One gear drives the hollow shaft to a robot's wrist, and also has to carry the rear end of a second shaft inside it. Datum: the gear's front face, against the inner ring of a 35 x 47 ball bearing; rearward positive, in mm.

- Hollow shaft: 35 diameter, from the front, with a parallel key 10 x 6 x 14. A retaining ring on it, 38.6 across, fills 18 to 19.6.
- Pinion: 49 teeth, module 2, 20°, 144 between axes, face from 24 to 42.
- Inner shaft: ball bearing 17 x 47 x 14 from 30 to 44, held endwise; in front of it a seal of 42 outside x 7.
- A neighbouring gear has a bore of 43.5 up to 2.6, then 51 up to its rear face at 11.
- Torque 36 N m, 1,620 rpm, in grease.
- Room: 204 across. 300 a year.

The centres fix the count: 2 x 144 / 2 - 49 = 95 teeth, and a tip circle of 194 mm. The teeth are 16 mm wide, from 25 to 41, inside the pinion's face. At 36 N m they see only 36 / 0.095 = 380 N, so wear decides the material. I use 16MnCr5, turned, hobbed and case-hardened.

The hub is stepped to pass through the neighbour: 38.5 mm at the front, which also bears on the inner ring, then 48 mm, and 58 mm only from 12 on.

The bore does three jobs. The first 18 mm grip the shaft by a light press fit, with the keyway for torque. A 40 mm step then leaves room for the retaining ring. Behind it lie the seats of seal and bearing, with a snap-ring groove at 44 that keeps the bearing in. The fits are ground after hardening, so both shafts run true to each other.

Press fit and key alone would not be grease-tight. The keyway runs right through, as the gear's front has to pass over the key, and reaches 20.1 mm from the axis, while the front step has a radius of only 19.25 mm, so it is cut open there. Grease would creep along the key, past the seal and into the hollow shaft. I therefore have bore and key coated with anaerobic sealant when the gear is pressed on, in a grade for gaps up to 0.5 mm, as 0.3 mm stays free over the key.

The model, in build123d:

```python
"""Bend gear."""

from functools import cache
from math import acos, cos, degrees, pi, radians, sin, tan
from typing import NamedTuple
from build123d import *

STOCK = 4  # on the machined faces of castings
SLIP = 0.03
GRIP = 0.02
BEARING_GRIP = 0.01
BACKLASH = 0.08
GROWTH = 0.001  # of a pitch circle in hardening, at most
KEYS = {15: (5, 5, 3), 17: (5, 5, 3), 22: (6, 6, 3.5), 30: (8, 7, 4), 35: (10, 8, 5)}  # DIN 6885 by shaft: width, height, depth in the shaft
BEND_JOURNAL = 35 - BEARING_GRIP
KEYS[BEND_JOURNAL] = (10, 6, 3.7)  # the low form, DIN 6885-3, on the hollow shaft
X, Y, Z = Vector(1, 0, 0), Vector(0, 1, 0), Vector(0, 0, 1)
SIDE = Plane.XZ  # a side view: x to the right, z up; its normal is -y


def facing(at, way, across=None):
    """A place at a point, with its z along a direction."""
    return Location(Plane(at, x_dir=across or (Y if abs(Vector(way).X) > 0.9 else Y.cross(Vector(way)) if abs(Vector(way).Y) < 0.1 and abs(Vector(way).Z) < 1 else X), z_dir=way))


def up(z):
    return Pos(0, 0, z)


def spin(angle):
    return Rot(0, 0, angle)


def polar(radius, angle):
    return radius * cos(radians(angle)), radius * sin(radians(angle))


def outline(points, plane=Plane.XY):
    """A polygon as a face; a third number on a point rounds that corner."""
    corners, edges = [], []
    for before, here, after in zip([points[-1], *points[:-1]], points, [*points[1:], points[0]]):
        p = Vector(here[:2])
        a, b = (Vector(before[:2]) - p).normalized(), (Vector(after[:2]) - p).normalized()
        if len(here) > 2 and here[2]:
            half = acos(a.dot(b)) / 2
            corners.append((p + a * (here[2] / tan(half)), p + (a + b).normalized() * (here[2] / sin(half) - here[2]), p + b * (here[2] / tan(half))))
        else:
            corners.append((p,))
    for here, after in zip(corners, [*corners[1:], corners[0]]):
        if len(here) == 3:
            edges.append(Edge.make_three_point_arc(*here))
        edges.append(Edge.make_line(here[-1], after[0]))
    return plane * Face(Wire(edges))


def oblong(u0, u1, v0, v1, radius=0):
    return [(u, v, radius)[: 3 if radius else 2] for u, v in ((u0, v0), (u1, v0), (u1, v1), (u0, v1))]


class Flat(NamedTuple):
    """A milled oblong face or pocket, its floor at the place."""
    place: Location
    length: float
    width: float
    radius: float = 8.5
    above: float = STOCK + 2

    def solid(self):
        floor = outline(oblong(-self.length / 2, self.length / 2, -self.width / 2, self.width / 2, self.radius))
        return self.place * Solid.extrude(floor, Z * self.above)


def machine(features):
    add([f.solid() for f in features], mode=Mode.SUBTRACT)


CONE = "cone"


class Turned(NamedTuple):
    """A turned piece along z from its start. Outside and inside are steps (diameter, up to z).
    A third number is a larger chamfer on that step; with CONE the step tapers from the diameter before it."""
    start: float
    outside: list
    inside: list = []
    edge: float = 0.5

    def contour(self, inner=False):
        steps = (self.inside or [(0, self.outside[-1][1])]) if inner else self.outside
        way, points, z = -1 if inner else 1, [], self.start
        for k, (d, to, *large) in enumerate(steps):
            for end, other, along in ((z, k - 1, 1), (to, k + 1, -1))[CONE in large:]:
                drop = way * (d - steps[other][0]) / 2 * (CONE not in steps[max(k, other)]) if 0 <= other < len(steps) else d
                c = min(large[0] if large else self.edge, drop / 2) if d and drop > 0 else 0
                points += [(d / 2 - way * c, end), (d / 2, end + along * c)][::along] if c else [(d / 2, end)]
            z = to
        return list(dict.fromkeys(points))

    def section(self):
        return outline([*self.contour(), *self.contour(True)[::-1]], SIDE)


class Keyseat(NamedTuple):
    """A keyseat on the +x side of a shaft."""
    shaft: float
    middle: float
    length: float

    @property
    def place(self):
        return facing((self.shaft / 2 - KEYS[self.shaft][2], 0, self.middle), X, Z)

    def solid(self):
        with BuildSketch(Plane(self.place)) as slot:
            SlotOverall(self.length, KEYS[self.shaft][0])
        return Solid.extrude(slot.sketch.face(), X * KEYS[self.shaft][1])


def keyway_size(shaft):
    """Width of a hub's keyway, and how far it reaches from the axis."""
    width, height, depth = KEYS[shaft]
    return width + SLIP, shaft / 2 - depth + height + 0.3


def broach_keyway(shaft, low, high):
    width, reach = keyway_size(shaft)
    extrude(outline(oblong(0, reach, -width / 2, width / 2), Plane.XY.offset(low)), high - low, dir=Z, mode=Mode.SUBTRACT)


class Teeth(NamedTuple):
    """Involute teeth of 20 degrees from low to high, one of them on +x."""
    module: float
    count: float
    low: float = 0
    high: float = 0
    backlash: float = BACKLASH

    def flank(self, tip=1, root=1.25):
        """Radius and half angle of a tooth, from root to tip."""
        pitch, slope = self.module * self.count / 2, radians(20)
        base, bottom, top = pitch * cos(slope), pitch - root * self.module, pitch + tip * self.module
        start = max(base, bottom)
        radii = [bottom] * (bottom < base - 0.01) + [start, start + 0.4 * (top - start), top]
        rolled = [acos(min(base / r, 1)) for r in radii]
        return [(r, degrees((pi * self.module / 2 - self.backlash) / (2 * pitch) + tan(slope) - slope - tan(a) + a)) for r, a in zip(radii, rolled)]

    def gap(self):
        """The gap between two teeth, about +x."""
        left, right = ([Vector(polar(r, side * (180 / self.count - a))) for r, a in self.flank(tip=1.15)] for side in (1, -1))
        edges = [Edge.make_line(left[0], right[0]), Edge.make_line(left[-1], right[-1])]
        for side in (left, right):
            edges += [Edge.make_three_point_arc(*side[-3:]), *[Edge.make_line(*side[:2])] * (len(side) - 3)]
        return Face(Wire(edges))

    def socket(self):
        """Corners of the broached hole that takes these teeth as a spline."""
        flank = self._replace(backlash=-0.1).flank(tip=1.15, root=0.85)[-3:]
        tooth = [(r, -a) for r, a in flank] + flank[::-1]
        return [polar(r, a + 360 * k / self.count) for k in range(self.count) for r, a in tooth]


def hob(teeth):
    gap = Solid.extrude(up(teeth.low) * teeth.gap(), Z * (teeth.high - teeth.low))
    add([spin((k + 0.5) * 360 / teeth.count) * gap for k in range(teeth.count)], mode=Mode.SUBTRACT)


def spur(module, count, low, high):
    """Teeth that are hobbed thinner by what they grow in hardening."""  # they are press-quenched and superfinished, as the shop has no gear grinder
    return Teeth(module, count, low, high, round(BACKLASH + GROWTH * module * count * tan(radians(20)), 2))


def tip_circle(teeth):
    return teeth.module * (teeth.count + 2)


BEND_GEAR_TEETH = spur(2, 95, 25, 41)
B6303 = (17, 47, 14)
TWIST_STUB_SEAL = (20, 42, 7)


class SnapRing(NamedTuple):
    """A flat-wire snap ring without lugs: SW on a shaft, SB in a bore."""
    seat: float
    groove: float
    thickness: float
    width: float

    @property
    def slot(self):
        return round(self.thickness + 0.1, 1)

    @property
    def inside(self):
        return self.groove > self.seat

    def section(self, low, height):
        return outline(oblong(self.groove / 2, self.groove / 2 + self.width * (-1 if self.inside else 1), low, low + height), SIDE)


SB47 = SnapRing(47, 48.2, 1.5, 2.3)


def cut_grooves(grooves):
    for ring, low in grooves:
        revolve(ring.section(low, ring.slot), Axis.Z, mode=Mode.SUBTRACT)


class Piece(NamedTuple):
    """A turned piece with what is cut into it afterwards."""
    turned: Turned
    holes: list = []
    teeth: Teeth = None
    keyway: float = 0  # for a shaft of this diameter
    keyseat: Keyseat = None
    spline: Teeth = None  # broached
    pocket: Flat = None
    keyway_to: float = 0  # a blind keyway ends in a cross hole
    grooves: list = []  # snap rings, each with the z at which its groove begins


BEND_GEAR_AT = -15
TWIST_GEAR_AT = -59
BEND_GEAR_HUB = 18
TWIST_BEARING_END = BEND_GEAR_AT - TWIST_GEAR_AT
# the keyway cuts the front step open, so bore and key get anaerobic sealant as the gear is pressed on
BEND_GEAR = Piece(Turned(0, [(38.5, 3.5), (48, 12), (58, BEND_GEAR_TEETH.low), (tip_circle(BEND_GEAR_TEETH), BEND_GEAR_TEETH.high), (58, 48)],
                         [(BEND_JOURNAL - GRIP, BEND_GEAR_HUB), (40, TWIST_BEARING_END - B6303[2] - TWIST_STUB_SEAL[2] - 0.5), (TWIST_STUB_SEAL[1], TWIST_BEARING_END - B6303[2]), (B6303[1] - BEARING_GRIP, 48)], 0.3),
                  [], BEND_GEAR_TEETH, BEND_JOURNAL, grooves=[(SB47, TWIST_BEARING_END)])


def raceway(bore, outside, width, play=0):
    """The track between the ribs of an inner ring."""
    rib, floor = (bore / 2 + share * (outside - bore) + play for share in (0.16, 0.11))
    return [(rib, 0.25 * width + play), (floor, 0.25 * width + play), (floor, 0.75 * width - play), (rib, 0.75 * width - play)]


@cache
def make_inner_ring(bore, outside, width):
    track = raceway(bore, outside, width)
    with BuildPart() as ring:
        revolve(outline([(bore / 2 + 0.4, 0), (track[0][0], 0), *track, (track[0][0], width), (bore / 2 + 0.4, width), (bore / 2, width - 0.4), (bore / 2, 0.4)], SIDE), Axis.Z)
    return ring.part


inner = make_inner_ring
piece = BEND_GEAR

with BuildPart() as part:
    revolve(piece.turned.section(), Axis.Z)
    low, high = piece.turned.start, piece.turned.outside[-1][1]
    cut_grooves(piece.grooves)
    if piece.teeth:
        hob(piece.teeth)
    if piece.keyway:
        broach_keyway(piece.keyway, low, piece.keyway_to or high)
    if piece.spline:
        extrude(outline(piece.spline.socket(), Plane.XY.offset(low)), high - low, dir=Z, mode=Mode.SUBTRACT)
    for milled in filter(None, (piece.keyseat, piece.pocket)):
        machine([milled])
    if piece.holes:
        machine(piece.holes)

result = part.part
```
